We need a tray for the video transmitter in the rear of a quadcopter, with a place for the satellite navigation receiver behind it. 400 a year.

Datum is the middle of the transmitter, at the floor plate's top; y runs to the tail. The transmitter is 30.5 wide, 32.5 long, 14.5 high and weighs 28 g. M2 screws come up through the plate on a 25.5 mm square. It gives off up to 17 W and is finned on top. Plugs enter the middle of its front and rear faces. On the +x side are a USB-C socket (y 7, 5.5 above its base; plug 12.4 × 6.5) and a card slot 12 wide (y 1, 10 above).

Columns 5.5 mm across and 30 tall stand at (±15.5, -44.5) and (±14.25, 42). At the rear pair a 2 mm tongue, 40 wide, lies on the plate from y = 21 back, and an antenna hood rests on your piece at 21.6 high. The receiver is 25 × 25 × 8.

Heat and access ask for an open tray, so I keep walls only at the sides and leave the top free. It is sintered from PA12 powder with its floor level, so the column bores come out round. The powder carries the pocket, whose rear edge hangs 1.5 mm below the floor.

The floor is 2 mm thick, with screw holes and an opening under the transmitter. Posts wrap its front corners. Hooks reach in behind the rear ones, but wholly above its top, so only the screws keep it from sliding back. Posts and hooks leave over 20 mm open in the middle of each end for the plugs. The side walls, about 2.7 mm thick, have a stepped window for the USB plug, which also shows the card slot. The window's rear edge is at y = 13.7 and its lower edge 3.7 mm above the plate, which leaves the plug 0.5 mm behind and 0.55 mm below. With these edges at y = 13.2 and 4.2 mm, the plug would have no room behind and only 0.05 mm below, and a printed window might stop it.

Each wall runs from a ring on the front column to a sleeve on the rear one, all bored 5.7 mm, so the columns locate the tray. The sleeves start above the tongue and end at 21.6 mm to carry the hood.

Behind them a pocket, 28.3 mm wide and 9.9 deep, slopes down to the rear. Its tie slots end level with the receiver's edges, so a thin foam pad must lift the receiver to let the tie pass.

CAD program (build123d, mm):

```python
"""Video cradle. A tray for the video unit between the four rear columns, with the satellite receiver's pocket at its tail.

The brief's datum, the middle of the transmitter at the floor plate's top, is at (0, 80, 5.65) here.
"""

from math import cos, radians, sin
from build123d import *

BRACE_T = 4
COLUMN_D, COLUMN_L = 5.5, 30
BUTTON_H = 1.65
DECK_Z = BUTTON_H + BRACE_T  # top of the bottom plate: arms and columns stand on it
PLAY = 0.2
EDGE_BREAK = 0.3
SLEEVE_BORE = COLUMN_D + PLAY  # a push fit
VIDEO_PATTERN = 25.5
BAY_Y = 80
WAIST_COLUMN = (15.5, 35.5)
TAIL_COLUMN = (14.25, 122)
LEAF_TIP_R = 1.3
BAY_LEAVES = [((0, BAY_Y - 42), (0, BAY_Y - 20), 8), ((0, BAY_Y - 11), (0, BAY_Y + 11), 10), ((0, BAY_Y + 20), (0, BAY_Y + 37), 8)]
VIDEO_L = 32.5
VIDEO_W = 30.5
CRADLE_FLOOR, CRADLE_PLAY, CRADLE_EDGE_R = 2, 0.25, 0.9
CRADLE_HOLE = 2.6  # ISO 273 coarse, for M2
SLEEVE_D, RING_H, RING_Z = 8, 5, DECK_Z + 14.3
CRADLE_X = VIDEO_W / 2 + CRADLE_PLAY  # the walls' inner faces
CRADLE_CORE_X = 16.9  # posts, hooks and floor reach this far into a wall
CRADLE_SIDE = [(19.4, WAIST_COLUMN[1], 0), (19.4, 42, 20), (17.6, 53, 20), (18.2, 62, 30), (18.2, 99, 30), (17.6, 109, 30),
               (18.15, TAIL_COLUMN[1], 0)]  # a wall's outer face, from ring to sleeve
CRADLE_INSIDE = [(CRADLE_X, TAIL_COLUMN[1], 0), (CRADLE_X, 60, 10), (15.2, 54, 10), (16.4, 43, 10), (16.4, WAIST_COLUMN[1], 0)]  # and back
POST_Y, POST_H, POST_X, POST_R, POST_TOP_R = 58, 21, 10.3, 2.5, 1.5  # the front posts wrap the unit's corners
HOOK_Y, HOOK_H, HOOK_T = 100.5, 20.3, 3  # the rear hooks reach in behind it, above its top
HOOK = [(11.5, 0, 0.9), (11.5, 2, 0.9), (CRADLE_X, 3, 2), (CRADLE_X, 6, 0), (CRADLE_CORE_X, 6, 0), (CRADLE_CORE_X, 0, 0)]  # x, depth from its top
CRADLE_TOP = [(WAIST_COLUMN[1], 19, 0), (40.5, 19, 1.5), (40.5, 13, 2), (POST_Y, 13, 6), (POST_Y, POST_H, POST_TOP_R), (64, POST_H, 5),
              (68, 19.5, 8), (90, 19.5, 8), (94, HOOK_H, 5), (HOOK_Y, HOOK_H, 1.5), (HOOK_Y, 12, 2.5), (120.5, 12, 6), (120.5, 19, 0),
              (TAIL_COLUMN[1], 19, 0)]  # y, height over the deck
CRADLE_WINDOW = [(67.5, 15.3), (67.5, 8.2), (74.5, 8.2), (79, 3.7), (93.7, 3.7), (93.7, 15.3)]  # likewise; passes a 12.4 x 6.5 USB-C plug, with 0.5 behind and below it
WINDOW_R = 1.2
TAIL_SPLIT_Z = DECK_Z + 21.6  # the SMA mount sits on the cradle here
TAIL_HALF_W, TAIL_WALL_Y, PILLAR_TAPER = 16.5, 134, 9
POCKET_AT, POCKET_TILT = (0, 137, DECK_Z + 20.5), 21  # for a 25 x 25 x 8 satellite receiver
POCKET_W, POCKET_L, POCKET_H, POCKET_WALL = 31.5, 31.5, 11.5, 1.6
POCKET_LEAD_D, POCKET_LEAD_Z = 4, DECK_Z + 13.5  # for the receiver's lead
TIE_AT, TIE_SLOT = (11.5, 150), (2, 5)  # a cable tie through two slots in the floor holds the receiver
TONGUE_T, TONGUE_W = 2, 40
TONGUE_Y = 101
ARCH_LEG = 2.5
ON_BASE = (Align.CENTER, Align.CENTER, Align.MIN)


def rounded(corners):
    """The face inside a ring of corners (x, y, radius)."""
    with BuildSketch() as sketch:
        Polygon(*[c[:2] for c in corners], align=None)
        for x, y, r in corners:
            if r:
                fillet(sketch.vertices().sort_by_distance((x, y, 0))[0], r)
    return sketch.sketch


def pair(*points):
    return [(side * x, y) for x, y in points for side in (1, -1)]


def square(pitch, y=0):
    return pair((pitch / 2, y - pitch / 2), (pitch / 2, y + pitch / 2))


def level(z):
    return Plane.XY.offset(z)


def leaf(start, end, width):
    """Corners of a leaf-shaped opening: two long arcs that meet in round tips."""
    a, b = Vector(start), Vector(end)
    along, middle = (b - a).normalized(), (a + b) / 2
    across, reach = Vector(-along.Y, along.X), (b - a).length / 2 - LEAF_TIP_R
    flank_r = (reach**2 + width**2 / 4 - LEAF_TIP_R**2) / (width - 2 * LEAF_TIP_R)
    slope = reach / (flank_r - LEAF_TIP_R)
    tip, waist = along * (reach + LEAF_TIP_R / slope), across * (width / 2 - flank_r + flank_r / (1 - slope**2) ** 0.5)
    ring = [(middle - tip, LEAF_TIP_R), (middle - waist, 0.9 * flank_r), (middle + tip, LEAF_TIP_R), (middle + waist, 0.9 * flank_r)]
    return [(p.X, p.Y, r) for p, r in ring]


VIDEO_SCREWS = square(VIDEO_PATTERN, BAY_Y)
POCKET = Plane(POCKET_AT, x_dir=(1, 0, 0), z_dir=(0, sin(radians(POCKET_TILT)), cos(radians(POCKET_TILT))))


def sleeve_bores(columns, z, height):
    """Bores that push over the columns, with a lead-in at the lower end."""
    with BuildPart() as bores:
        with Locations([(x, y, z) for x, y in columns]):
            Cylinder(SLEEVE_BORE / 2, height, align=ON_BASE)
            Cone(SLEEVE_BORE / 2 + EDGE_BREAK, SLEEVE_BORE / 2, EDGE_BREAK, align=ON_BASE)
    return bores.part


def tail_pillar():
    """The section of a tail sleeve, faired into the wall behind it."""
    (tail_x, tail_y), lean = TAIL_COLUMN, radians(PILLAR_TAPER)
    with BuildSketch() as pillar:
        with Locations(TAIL_COLUMN):
            Circle(SLEEVE_D / 2)
        Polygon((tail_x, tail_y), (tail_x + SLEEVE_D / 2 * cos(lean), tail_y + SLEEVE_D / 2 * sin(lean)), (TAIL_HALF_W, TAIL_WALL_Y),
                (TAIL_HALF_W - ARCH_LEG, TAIL_WALL_Y), align=None)
    return pillar.sketch


def cradle_wall():
    """The +x wall: a flowing strip from the waist ring to the tail sleeve, cut to its side outline, with its outer edges rounded."""
    (waist_x, waist_y), (_, tail_y) = WAIST_COLUMN, TAIL_COLUMN
    outline = [*CRADLE_TOP, (tail_y, 0, 0), (waist_y, 0, 0)]
    with BuildPart() as wall:
        with BuildSketch(level(DECK_Z)):
            add(rounded(CRADLE_SIDE + CRADLE_INSIDE))
        extrude(amount=COLUMN_L)
        with BuildSketch(Plane.YZ):
            add(rounded([(y, DECK_Z + z, r) for y, z, r in outline]))
            add(rounded([(y, DECK_Z + z, WINDOW_R) for y, z in CRADLE_WINDOW]), mode=Mode.SUBTRACT)
        extrude(amount=2 * waist_x, mode=Mode.INTERSECT)
        rims = wall.faces().filter_by(lambda face: abs(face.normal_at().X) < 0.01 and face.center().Z > DECK_Z + 1)
        rims = rims.filter_by_position(Axis.Y, waist_y + 1, tail_y - 1)
        fillet(rims.edges().filter_by(lambda edge: edge.bounding_box().min.X > CRADLE_CORE_X), CRADLE_EDGE_R)
    return wall.part


front, rear = BAY_Y - VIDEO_L / 2 - CRADLE_PLAY, BAY_Y + VIDEO_L / 2 + CRADLE_PLAY
with BuildPart() as part:
    add(cradle_wall())
    with BuildPart() as post:
        with BuildSketch(level(DECK_Z)):
            add(rounded([(POST_X, front, POST_R), (POST_X, POST_Y, POST_R), (CRADLE_CORE_X, POST_Y, 0), (CRADLE_CORE_X, front, 0)]))
        extrude(amount=POST_H)
        fillet(post.faces().sort_by(Axis.Z)[-1].edges().sort_by(Axis.X)[:-1], POST_TOP_R)
    with BuildSketch(Plane.XZ.offset(-rear)):
        add(rounded([(x, DECK_Z + HOOK_H - depth, r) for x, depth, r in HOOK]))
    extrude(amount=HOOK_T, dir=(0, 1, 0))
    with BuildSketch(level(DECK_Z)):
        with Locations((0, POST_Y + POST_R)):
            Rectangle(CRADLE_CORE_X, rear - POST_Y - POST_R, align=(Align.MIN, Align.MIN))
        with Locations(VIDEO_SCREWS):
            Circle(CRADLE_HOLE / 2, mode=Mode.SUBTRACT)
        add(rounded(leaf(*BAY_LEAVES[1])), mode=Mode.SUBTRACT)
    extrude(amount=CRADLE_FLOOR)
    with Locations((*WAIST_COLUMN, RING_Z)):
        Cylinder(SLEEVE_D / 2, RING_H, align=ON_BASE)
    with BuildSketch(level(DECK_Z)):
        add(tail_pillar())
    extrude(amount=TAIL_SPLIT_Z - DECK_Z)
    with Locations((0, TONGUE_Y - PLAY, DECK_Z)):
        Box(TONGUE_W, 2 * POCKET_L, TONGUE_T, align=(Align.CENTER, Align.MIN, Align.MIN), mode=Mode.SUBTRACT)
    with BuildPart():
        with Locations(POCKET * Location((0, POCKET_L, 0))):
            Box(POCKET_W / 2, 2 * POCKET_L, POCKET_H, align=(Align.MIN, Align.MAX, Align.MAX))
        split(bisect_by=Plane.XZ.offset(POCKET_WALL - TAIL_WALL_Y), keep=Keep.BOTTOM)
        split(bisect_by=level(TAIL_SPLIT_Z), keep=Keep.BOTTOM)
    with BuildPart(mode=Mode.SUBTRACT):
        with Locations(POCKET * Location((0, POCKET_L - POCKET_WALL, POCKET_WALL))):
            Box(POCKET_W / 2 - POCKET_WALL, 2 * POCKET_L, POCKET_H, align=(Align.MIN, Align.MAX, Align.MAX))
        split(bisect_by=Plane.XZ.offset(-TAIL_WALL_Y), keep=Keep.BOTTOM)
    with Locations((*TIE_AT, DECK_Z)):
        Box(*TIE_SLOT, COLUMN_L, align=ON_BASE, mode=Mode.SUBTRACT)
    mirror(about=Plane.YZ)
    with Locations(Location((0, TAIL_WALL_Y, POCKET_LEAD_Z), (90, 0, 0))):
        Cylinder(POCKET_LEAD_D / 2, 3 * POCKET_WALL, mode=Mode.SUBTRACT)
    add(sleeve_bores(pair(WAIST_COLUMN), DECK_Z, COLUMN_L), mode=Mode.SUBTRACT)
    add(sleeve_bores(pair(TAIL_COLUMN), DECK_Z + TONGUE_T, COLUMN_L), mode=Mode.SUBTRACT)

result = part.part
```
